A fitter reaches the terminal box and air valves of a large machine through an opening in its rear wall. The opening needs a removable cover.

- Opening: 540 mm wide and 880 mm high, with 20 mm corner radii, in a flat vertical sheet.
- M5 threads in that sheet, measured from the opening's centre: x ±282.5 at heights −440, 0 and +440 mm. They take screws 8 mm long.
- Chips and dust must not fly out; an airtight seal isn't needed.
- One person takes it off with one hand tool.
- No load but its own weight.
- Yearly need: 12.

With a flat wall behind it and threads already there, the cover can be a flat sheet. It is 2 mm DC01, laser-cut and powder-coated, with no folds or hinges.

At 590 × 930 mm it laps the opening by 25 mm all round. The threads lie 12.5 mm outside the opening, so they fall in the middle of that lap at the sides. The lap stops flying chips without a gasket. The corners are rounded to 12 mm, since hands will hold them.

Six 5.5 mm holes match the threads with a little play. Screws at mid-height halve the long sides to 440 mm spans, so the sheet lies against the wall there. The top and bottom edges are held only near their corners, which is enough against chips. It weighs 0.59 × 0.93 × 15.7 = 8.6 kg, light enough for one person.

CAD program (CadQuery, mm):

```python
"""Service cover, drawn lying flat about the opening's centre: x runs across the wall, y is the height, and z points out of the wall from the cover's back."""

import cadquery as cq

CLEAR = {3: 3.4, 4: 4.5, 5: 5.5, 6: 6.6, 8: 9, 10: 11, 12: 13.5, 16: 17.5}  # ISO 273 medium
SHEET = 2
SERVICE_WAY = (540, 880)
SERVICE_LAP = 25

result = (
    cq.Workplane("XY")
    .rect(SERVICE_WAY[0] + 2 * SERVICE_LAP, SERVICE_WAY[1] + 2 * SERVICE_LAP)
    .extrude(SHEET)
    .edges("|Z")
    .fillet(12)
    .faces(">Z")
    .workplane(origin=(0, 0, SHEET))
    .rarray(SERVICE_WAY[0] + SERVICE_LAP, SERVICE_WAY[1] / 2, 2, 3)
    .hole(CLEAR[5])
)
```
